Two castings of a robot's forearm are bolted face to face, and cables pass through the joint. Coolant mist must stay out.
- One face has a milled recess, 94 × 84 mm with 10 mm corners and 1 mm deep.
- The other is a flat land round an opening of 82 × 72 mm with 8 mm corners, centred on the recess.
- The faces must meet metal to metal, since they set the forearm's alignment.
- A cable clamp inside the opening must stay free.
- The joint is static and is rarely opened. IP54 is asked.
- One for each arm, 400 a year.

The screws must clamp metal, so the seal has to lie wholly in the recess and be squeezed by a fixed amount. A flat frame does that: 1.2 mm thick when free, pressed to 1 mm as the faces close, about 17 %.

I choose silicone sheet, soft enough to follow the milled faces, and cut it on a steel-rule die, which costs little at this volume. A moulded ring would need a mould for the same result. How silicone stands up to the customers' coolants is to be tested.

The outside is 93 × 83 mm, 0.5 mm inside the recess all round, so the frame drops in and has somewhere to spread. The inside follows the 82 × 72 mm opening, which leaves the clamp free. That makes a frame 5.5 mm wide, broad enough to handle without tearing.

The part in build123d (millimetres):

```python
"""Fork gasket."""

from build123d import *

LEAD = 0.5
GASKET_FREE = 1.2
FORK_OPENING = (82, 72, 8)
FORK_RECESS = (94, 84, 10)


def rounded(w, h, r, x=0, y=0):
    with BuildSketch() as sketch:
        with Locations((x, y)):
            RectangleRounded(w, h, r)
    return sketch.sketch


recess = rounded(*FORK_RECESS)
opening = rounded(*FORK_OPENING)

with BuildPart() as sheet:
    with BuildSketch():
        add(recess)
        offset(amount=-LEAD)
        add(opening, mode=Mode.SUBTRACT)
    extrude(amount=GASKET_FREE)

result = sheet.part
```
